Each end of a motorized conveyor roller's tube needs a housing that turns with it on two 6902 bearings, 28 mm outside and 7 mm wide each. Zero is the tube's end face, inward positive; the bearings fill 0 to 14 mm.

The steel tube is 48.3 mm outside and 45.3 mm in the bore. A press will punch four ball dents of 4 mm radius into it at 6 mm, 90° apart, standing 0.8 mm into the bore. It finds its angle with a small pin at 17.5 mm radius, midway between two dents.

These parts stand still: a dust shield 23.5 mm across, from -2.75 to -0.75 mm; a boss 19 mm across, from 14 mm inward; a motor casing from 17.5 mm; and the rail at -7 mm.

Goods can put 350 N on one end. Dry, dusty, 0 to 40 °C. Plan for 200,000 a year.

At 200,000 a year a moulded housing saves machining, and the load allows it: 350 N / (28 × 14 mm) = 0.9 MPa on the bearing seat. Glass-filled PBT is stiff and hardly swells.

The seat is 27.96 mm, 0.04 mm tight. The bearings stop on a lip of 24.5 mm bore, which leaves only 0.5 mm round the dust shield. At the other end the rim is closed hot, 1 mm inward over the outer ring.

The skirt is 45.4 mm across, 0.1 mm tight in the tube. Solid plastic between seat and skirt would be 8.7 mm thick and would sink, so both are walls of about 2.2 mm, joined by six 1.5 mm ribs that carry the load across.

A flange of 48.1 mm stops on the tube's end and stays just under its diameter. Four pockets in the skirt receive the dents, and a shallow recess in the face takes the press's pin. The length of 16.5 mm clears the casing by 1 mm.

The model, in CadQuery:

```python
"""End housing."""

from math import radians, tan
import cadquery as cq

TUBE_D = 48.3
TUBE_BORE = 45.3  # 16 gauge, sized and cleared of its weld bead
FLANGE_T = 2.75
STAKE_R, STAKE_DEPTH = 4, 0.8  # the ball of the staking punch
END_STAKES = 4
END_STAKE_AT = 6
END_POCKET = 180 / END_STAKES  # two pockets in each jaw of the mould
PRESS = 0.04
WALL, RIB, RIBS, DRAFT, EDGE, LEAD_IN, ROOT_R = 2.2, 1.5, 6, 1, 0.5, 1.5, 0.8
SLOPE = tan(radians(DRAFT))
MOULDED_PRESS = 0.1  # in glass-filled PBT, which neither swells nor outgrows steel by much
MAIN_D = 28
MAIN_W = 7
PAIR = 2 * MAIN_W
MAIN_SEAT = MAIN_D - PRESS
LIP_BORE, HOUSING_L, HOUSING_RIB_L = 24.5, 16.5, 12
INDEX_D, INDEX_R, INDEX_DEPTH = 2.5, 17.5, 1  # takes the pin by which the staking press finds the pockets
RIM_SWAGED = [(1, 1), (-1, 1), (-1, 0)]


def half_section(*points):
    """A profile of (radius, z) points, to revolve."""
    return cq.Workplane("XZ").polyline(points).close()


def stakes(diameter, z, count, angle=0):
    """The centres of one row of stakes."""
    return cq.Workplane("XY", origin=(0, 0, z)).polarArray(diameter / 2 + STAKE_R - STAKE_DEPTH, angle, 360, count)


def ribs(inner, outer):
    return cq.Workplane("XY").polarArray((inner + outer) / 2, 0, 360, RIBS).rect(outer - inner, RIB)


def bearing_housing(skirt, length, flange, rim):
    """A flanged plug. Two bearings are pressed in to its lip, at z = 0, and its rim is closed over them."""
    outer, bore = skirt / 2, MAIN_SEAT / 2
    body = half_section(
        (LIP_BORE / 2, -FLANGE_T), (flange / 2, -FLANGE_T), (flange / 2, 0), (outer, 0), (outer, length - LEAD_IN), (outer - EDGE, length),
        (outer - WALL + length * SLOPE / 2, length), (outer - WALL - length * SLOPE / 2, 0),
        (bore + WALL, 0), (bore + WALL - PAIR * SLOPE, PAIR), *[(bore + r, PAIR + z) for r, z in rim],
        (bore, PAIR), (bore, 0), (LIP_BORE / 2, 0)).revolve(360, (0, 0, 0), (0, 1, 0))
    # the two roots of the groove between the bearing seat and the skirt
    body = (
        body.edges("%CIRCLE")
        .filter(lambda e: abs(e.Center().z) < 0.1 and bore + WALL / 2 < e.radius() < outer - WALL / 2)
        .fillet(ROOT_R)
    )
    body = body.faces("<Z").edges(cq.selectors.RadiusNthSelector(-1)).fillet(1.2)
    body = body.union(ribs(bore + WALL / 2, outer - WALL / 2).extrude(HOUSING_RIB_L, taper=DRAFT))
    index = cq.Workplane("XY", origin=(INDEX_R, 0, -FLANGE_T)).circle(INDEX_D / 2).extrude(INDEX_DEPTH)
    return body.cut(index)


rim = RIM_SWAGED

housing = bearing_housing(TUBE_BORE + MOULDED_PRESS, HOUSING_L, TUBE_D - 0.2, rim)
housing = housing.cut(stakes(TUBE_BORE, END_STAKE_AT, END_STAKES, END_POCKET).sphere(STAKE_R))

result = housing
```
